- Keeps the solder side of a mains circuit board from touching the steel floor below it.
- Datum: the board's front left corner, seen from above and behind; (across, back), in mm.
- The board is 142 wide × 123.5 deep. A notch 86 wide × 18 deep in the middle of its rear edge clears a fan.
- Its underside is 5 mm above the floor; leads stick out 1.5 mm below it.
- Posts, 4.2 mm across, at (5, 4.5), (60, 4.5), (137, 4.5), (60, 101), (5, 118.5) and (137, 118.5).
- The flat floor ends 1.4 mm outside the board's side edges and 4 mm before its front edge.
- Goes in from above, after the posts, and must stay put while the board is lowered.
- Air up to about 60 °C; flame-retardant. 20,000 a year.

A bent lead or loose solder ball could bridge 3.5 mm of air to earthed steel, so the floor gets a solid film. I use flame-retardant polycarbonate, 0.5 mm thick. It leaves 3 mm under the leads. An adhesive back holds it while the board comes down.

The outline follows the board, notch included, and stands out 0.8 mm all round. That covers the board's edge and still lies flat, 0.6 mm short of the floor's side bends. Six 5.5 mm holes clear the posts by 0.65 mm, so hand placing is easy and the posts still meet the board directly.

With one thickness and no folds, it is a single stroke of a steel-rule die.

CAD program (OpenSCAD, mm):

```openscad
/*
Insulator. x runs back, y across to the right, z up from the film's underside.
The origin lies 64.5 behind and 71 to the right of the board's front left corner.
*/

$fn = 96;

TIP_R = 1;
BOARD_X = [-64.5, 41, 59];
BOARD_Y = [43, 71];
MOUNTS = [
    for (x = [-60, 54], y = [-66, 66]) [x, y],
    for (x = [-60, 36.5]) [x, -11]
];
FILM_T = 0.5;
FILM_HOLE = 5.5;
FILM_RIM = 0.8;

eps = 0.01;

// Board outline grown by the rim
x0 = BOARD_X[0] - FILM_RIM;
x1 = BOARD_X[1] + FILM_RIM;
x2 = BOARD_X[2] + FILM_RIM;
y0 = BOARD_Y[0] - FILM_RIM;
y1 = BOARD_Y[1] + FILM_RIM;

module outline() {
    notch_r = TIP_R - FILM_RIM;
    corner_r = TIP_R + FILM_RIM;

    // inner corners of the notch
    offset(r = -notch_r) offset(delta = notch_r)
        // outer corners
        offset(r = corner_r) offset(delta = -corner_r)
            polygon([
                [x0, -y1], [x2, -y1], [x2, -y0], [x1, -y0],
                [x1, y0], [x2, y0], [x2, y1], [x0, y1]
            ]);
}

difference() {
    linear_extrude(height = FILM_T)
        outline();

    for (p = MOUNTS)
        translate([p[0], p[1], -eps])
            cylinder(d = FILM_HOLE, h = FILM_T + 2 * eps);
}
```
